Six coils sit on the teeth of a moving motor core. They need a body that insulates live copper at 230 V, holds the wires still and carries heat to the core.

Datum: centre of the tooth faces, x across, y along travel, z up.
- Core: 45 mm wide, 122 mm long, 40 mm high. Its back must stay bare, because it seats on the carriage. Four T-slots run across it from z = 32.8 up to the back, open at both sides. Steel key bars, which take the carriage's screws, slide into them after casting.
- Coils: out to x = ±28.1, y = ±62.5, from z = 2.1 to 25.9. Leads and thermal switches lie on their ends, to x = ±28.4, y = ±63, z = 30.4.
- The lead bundle leaves upward at x = −25, y = 0.
- Cover all live copper by at least 2 mm, apart from the insulated leads' exit.
- Guide blocks stand at x = ±31 from z = 7 up. The carriage lies over the coils' ends at z = 33.5 and ends at y = ±67.5.
- The magnets' cover passes 0.8 mm below z = 0.
- Switches trip at 120 °C.
- 400 a year.

Wound coils leave gaps that no fitted part can fill, so I cast epoxy round them under vacuum. The core stands teeth down in an open mould, with its leads pointing up out of the resin.

The block is 61 mm wide and 131 mm long at the top, with 3 mm corner radii. Half a degree of draft on each side frees it from the mould. At the level of the coils' lower edges that still leaves 2.1 mm of resin beside them. The guide blocks allow no more width: 0.5 mm remains on each side.

The underside is flush with the teeth, so the air gap is untouched and the coils have 2.1 mm under them. The free surface lies at z = 32.5, which covers the leads by 2.1 mm and stays 1 mm under the carriage. It is also 7.5 mm below the core's back. The seat is therefore steel, and nothing bears on the uneven top of the resin. The key slots open only 0.3 mm above it, though, and resin that creeps in would keep the bars out. Silicone strips must therefore fill the slots from before the pour until the resin has set.

The part in build123d (millimetres):

```python
"""Potting."""

from build123d import *

POLE = 18
MAGNET_L = 45
TEETH = 6
TOOTH_W = 9
TOOTH_H = 28
YOKE = 12
YOKE_L = 122
SPREAD, END_TRIM, END_TRIM_H = 0.5, 1.1, 20  # outer phases set outward and slimmer end teeth keep cogging to 4 N
TOOTH_PITCH, CORE_W, CORE_H = 7 * POLE / TEETH, MAGNET_L, TOOTH_H + YOKE
TOOTH_YS = [phase * (2 * TOOTH_PITCH + SPREAD) + s * TOOTH_PITCH / 2 for phase in (-1, 0, 1) for s in (-1, 1)]
KEY_W = 9.525
KEY_T = 4.763
KEY_LIP, KEY_MOUTH, KEY_PLAY = 2, 5, 0.4
KEY_YS = [TOOTH_YS[i] for i in (0, 2, 3, 5)]
LINER, FORMER_R = 0.25, 0.6  # the liner covers the whole tooth, 2 beyond the winding at each end
COIL_BUILD = 4.75
COIL_H = 23.8
COIL_Z, COIL_TOP = (TOOTH_H - COIL_H) / 2, (TOOTH_H + COIL_H) / 2
POT_W, POT_L, POT_H, POT_R, POT_DRAFT = 61, 131, 32.5, 3, 0.5  # the yoke's back stands clear of the resin
CUTOUT_W = 4
CUTOUT_H = 3
SLEEVE = 0.5
SLEEVE_L = 20
SLEEVE_W, SLEEVE_H, LOOM_W, LOOM_H, OUTLET_L = CUTOUT_W + 2 * SLEEVE, CUTOUT_H + 2 * SLEEVE, 5.8, 4.5, 11
LOOM_X, LOOM_Z, CUTOUT_X = (CORE_W + LOOM_W) / 2, COIL_TOP + SLEEVE_H / 2, (CORE_W + SLEEVE_W) / 2 + FORMER_R + LINER
SENSED = (0, 2, 4)  # one coil of each phase has a thermal switch on its +x end; the phase leads lie on the -x ends
CUTOUTS = [(CUTOUT_X, TOOTH_YS[i], LOOM_Z) for i in SENSED]
LOW = (Align.CENTER, Align.CENTER, Align.MIN)


def make_core():
    with BuildPart() as core:
        with BuildSketch(Plane.YZ):
            with Locations((0, TOOTH_H + YOKE / 2)):
                Rectangle(YOKE_L, YOKE)
            with Locations(*[(y, TOOTH_H / 2) for y in TOOTH_YS]):
                Rectangle(TOOTH_W, TOOTH_H)
            with GridLocations(2 * TOOTH_YS[-1] + TOOTH_W, 0, 2, 1):
                Rectangle(2 * END_TRIM, 2 * END_TRIM_H, mode=Mode.SUBTRACT)
            with Locations(*[(y, CORE_H - KEY_LIP) for y in KEY_YS]):
                Rectangle(KEY_W + KEY_PLAY, KEY_T + KEY_PLAY, align=(Align.CENTER, Align.MAX), mode=Mode.SUBTRACT)
                Rectangle(KEY_MOUTH, 2 * KEY_LIP, mode=Mode.SUBTRACT)
        extrude(amount=CORE_W / 2, both=True)
    return core.part


def round_former(build):
    return RectangleRounded(CORE_W + 2 * (FORMER_R + build), TOOTH_W + 2 * build, FORMER_R + build, mode=Mode.PRIVATE)


def wrap(inside, build, height):
    with BuildPart() as ring:
        with BuildSketch():
            add(round_former(inside + build))
            add(round_former(inside), mode=Mode.SUBTRACT)
        extrude(amount=height)
    return ring.part


def make_coil():
    return wrap(LINER, COIL_BUILD, COIL_H)


def lead_room():
    """What the sleeved leads and thermal switches take up along both ends of the coils, across under the yoke, and on their way up and out."""
    with BuildPart() as room:
        with Locations((-LOOM_X, 0, COIL_TOP), (LOOM_X, 0, COIL_TOP)):
            Box(LOOM_W, 2 * TOOTH_YS[-1] + SLEEVE_L, LOOM_H, align=LOW)
        with Locations(*CUTOUTS):
            Box(SLEEVE_W, SLEEVE_L, SLEEVE_H)
        with Locations((0, 0, COIL_TOP)):
            Box(CORE_W, TOOTH_PITCH - TOOTH_W, TOOTH_H - COIL_TOP, align=LOW)
        with Locations((-LOOM_X, 0, COIL_TOP)):
            Box(LOOM_W, OUTLET_L, POT_H - COIL_TOP, align=LOW)
    return room.part


def lined_core():
    """The core with its liners, behind which the varnish has filled the gaps."""
    lined_tooth = round_former(LINER)
    with BuildPart() as core:
        add(make_core())
        with BuildSketch():
            with Locations(*[(0, y) for y in TOOTH_YS]):
                add(lined_tooth)
        extrude(amount=TOOTH_H)
    return core.part


def potted_parts():
    """What stands in the potting mould."""
    coils = {f"coil{i}": Location((0, y, COIL_Z)) * make_coil() for i, y in enumerate(TOOTH_YS, 1)}
    return {"core": lined_core(), "leads": lead_room(), **coils}


inserts = list(potted_parts().values())
with BuildPart() as potting:
    with BuildSketch(Plane.XY.offset(POT_H)):
        RectangleRounded(POT_W, POT_L, POT_R)
    extrude(amount=-POT_H, taper=POT_DRAFT)
    add(inserts, mode=Mode.SUBTRACT)  # the resin closes round each lead; their room is drawn as one

result = potting.part
```
